- A removable lid over the electronics in a robot's base; dishes stand above it, so drinks get spilt on it.
- Datum: floor midway between the drive wheels, nose toward −y. The surrounding shell's top is at z = 257.
- Opening in the shell: 366 × 436 mm, centred on y = 12, ends bowed to 527 mm radius, corners 45 mm. A camera housing takes the front edge back to y = −193 over a width of 132 mm.
- Support: four tubes with rims at z = 254.5, at (±140, −171) and (±140, 195), bore about 11 mm at the rim, narrowing 1° a side. M4 screws run down them to the deck.
- A foam strip 3 mm wide, 7 mm inside the opening's edge, is to be squeezed from 1.5 to 1 mm; its base is at z = 253.5. A gutter lies outside it.
- Shelf brackets stay in place 22 mm above the shell, near both flanks.
- Load: a 150 N hand.
- One per robot, 3,000 a year.

The lid must lie flush, press evenly on a foam strip and come out under brackets that leave 22 mm. I mould it in ABS, 2.5 mm thick, so its underside meets the tube rims at z = 254.5 and squeezes the foam by a third at the screws. A gap of 0.5 mm all round lets spills run into the gutter.

Screws in the four tubes alone don't press so soft a lid evenly: foam at about 0.03 MPa pushes up with 0.1 N/mm along each side, enough to bend the lid by over 10 mm in 366 mm, so it stands up to 0.5 mm proud between them and the foam is hardly squeezed. Eight more screws therefore hold it, two between each pair of neighbouring tubes, sunk in cups like the first four, and an 11 mm deep rib runs 3 mm inside the foam from screw to screw. With a 40 mm strip of the lid, the rib has a second moment of about 700 mm⁴; over the 122 mm between screws on a flank it bends by 5 × 0.1 × 122⁴ / (384 × 2300 × 700) = 0.18 mm, so the lift stays below 0.2 mm.

The new screws need eight bosses, which I ask of the shell's designer: at (±165, −49), (±165, 73), (±47, −175) and (±47, 210), joined to the gutter's inner wall and at most 16 mm across, with rims at z = 254.5, bores 12 mm wide down to z = 243, and an M3 brass insert below that. The screws there are M3 × 10 in 4 mm holes; with the wide bores, that leaves the centring to the four cups in the tubes.

Six ribs along and eight across, 11 mm deep and level with the cups, stiffen it against a hand. They are about 1.45 mm thick at the root, 58% of the wall, to limit sink marks on the visible face. Two along and four across, 7 mm deep, are too weak for 150 N in the middle: plain bending gives a sag of some 29 mm and about 50 MPa in the ribs, and ABS yields near 40 MPa. The deeper, closer ribs raise the lid's second moment from about 3 to 14 mm⁴ per millimetre of width. Its resistance to twist hardly grows, so the sag falls a little less than that, to about 8 mm, and the stress to about 20 MPa. The robot's cross beam, its top at z = 238, stops the ribs after some 5 mm, but only in the middle; in front of the beam and behind it they carry the hand alone.

At each screw a cup reaches 11 mm down into its tube or boss. It sinks the screw head below the surface, and in the tubes it centres the lid to about 0.3 mm. The lid therefore has to rise 13.5 mm before its cups clear the shell; it then slides out forwards, about 8 mm below the brackets.

In an open cup spilt drink stands and can seep past the screw to the deck. Each of the twelve is therefore closed by a soft rubber plug, 8 mm across and 5 mm long, pressed into its 7.7 mm mouth above the screw head; a pick lifts it out before the lid is unscrewed.

The sprue sits in the middle of the panel.

The model, in CadQuery, without the bought plugs:

```python
"""Top panel."""

import math
import cadquery as cq

SIDES = (1, -1)  # the robot's left, then its right; the nose points to -y
CLEAR = {3: 3.4, 4: 4.5, 5: 5.5, 6: 6.6}  # ISO 273 medium
BASE_MIDDLE = 12
BASE_TOP = 257
CAMERA_Y = -211
PANEL_PLAN, PANEL_CUP = (183, 218, 527, 45), 11
WELLS = [(x * 140, BASE_MIDDLE + y * 183) for x in SIDES for y in SIDES]
EDGE_SCREWS = [(x * 165, BASE_MIDDLE + y * 61) for x in SIDES for y in SIDES] + [(x * 47, y) for x in SIDES for y in (-175, 210)]  # M3, in bosses between the wells
RIM_RIB = 13  # from the opening's edge; the foam ends at 10
WALL = 2.5


def tan(degrees):
    return math.tan(math.radians(degrees))


def pillow(plan, inset=0):
    """Straight flanks, bowed ends and round corners."""
    width, length, bow, corner = (size - inset for size in plan)
    turn = math.asin((width - corner) / (bow - corner))
    cx, cy = width - corner, length - bow + (bow - corner) * math.cos(turn)
    arc = [(cx + corner * math.sin(a), cy + corner * math.cos(a)) for a in (math.pi / 2, math.pi / 4, turn)]
    outline = cq.Workplane(origin=(0, BASE_MIDDLE, 0)).moveTo(*arc[0])
    for way in SIDES:
        ahead = [(x * way, y * way) for x, y in arc]
        back = [(-x, y) for x, y in reversed(ahead)]
        outline = (
            outline.threePointArc(ahead[1], ahead[2])
            .threePointArc((0, length * way), back[0])
            .threePointArc(back[1], back[2])
            .lineTo(-ahead[0][0], -ahead[0][1])
        )
    return outline.close().val()


def panel_outline(inset):
    """The top panel, cut back round the camera's notch."""
    notch = cq.Sketch().rect(132 + 2 * inset, 56 + 2 * inset).vertices().fillet(8 + inset).reset()
    return (
        cq.Sketch()
        .face(pillow(PANEL_PLAN, inset))
        .face(notch.moved(cq.Location(cq.Vector(0, CAMERA_Y - 10, 0))), mode="s")
    )


def stacked(*levels):
    """A solid with straight sides through (sketch, height) levels."""
    sketches = [sketch.moved(cq.Location(cq.Vector(0, 0, z))) for sketch, z in levels]
    return cq.Workplane().placeSketch(*sketches).loft(ruled=True)


def panel_band(outer, inner, low, high, taper=0.0):
    """A band between two insets of the panel's outline; it widens upward by taper on each side."""
    outside = stacked((panel_outline(outer + taper), low), (panel_outline(outer), high))
    inside = stacked((panel_outline(inner - taper), low), (panel_outline(inner), high))
    return outside.cut(inside)


def pegs(z, way, d, length, draft):
    """Rounds at all the screws, d across at the tip and widening along way."""
    cone = cq.Solid.makeCone(d / 2, d / 2 + length * tan(draft), length, cq.Vector(0, 0, z), cq.Vector(0, 0, way))
    return cq.Workplane().pushPoints(WELLS + EDGE_SCREWS).eachpoint(lambda place: cone.moved(place))


def make_top_panel():
    under = BASE_TOP - WALL
    panel = cq.Workplane(origin=(0, 0, under)).placeSketch(panel_outline(0.5)).extrude(WALL)

    # Ribs as deep as the cups: one along the foam, and a grid within it to carry a hand
    panel = panel.union(panel_band(RIM_RIB, RIM_RIB + 1.48, under - PANEL_CUP, under + 1, 0.21))
    low, high = under - PANEL_CUP, under + 1
    rib = [(0.53, low), (0.74, high), (-0.74, high), (-0.53, low)]
    within = cq.Workplane(origin=(0, 0, low - 1)).placeSketch(panel_outline(RIM_RIB + 0.7)).extrude(PANEL_CUP + 3)
    for side in SIDES:
        for x in (25, 80, 122):
            bar = cq.Workplane("XZ", origin=(side * x, 0, 0)).polyline(rib).close().extrude(230, both=True)
            panel = panel.union(bar.intersect(within))
        for y in (25, 75, 120, 160):
            bar = cq.Workplane("YZ", origin=(0, BASE_MIDDLE + side * y, 0)).polyline(rib).close().extrude(190, both=True)
            panel = panel.union(bar.intersect(within))

    # Room in the ribs for the shell's wells and bosses
    panel = panel.cut(pegs(under, -1, 17, PANEL_CUP + 1, 1))
    # Cups for the screws, each closed by a soft plug; those in the shell's wells centre the panel
    panel = panel.union(pegs(under - PANEL_CUP, 1, 10, PANEL_CUP + 1, 1))
    panel = panel.cut(pegs(BASE_TOP - PANEL_CUP, 1, 7.3, PANEL_CUP, 1))
    return (
        panel.copyWorkplane(cq.Workplane(origin=(0, 0, BASE_TOP)))
        .pushPoints(WELLS)
        .hole(CLEAR[4])
        .pushPoints(EDGE_SCREWS)
        .hole(4)  # wide for M3, so that these don't fight the wells
    )


result = make_top_panel()
```
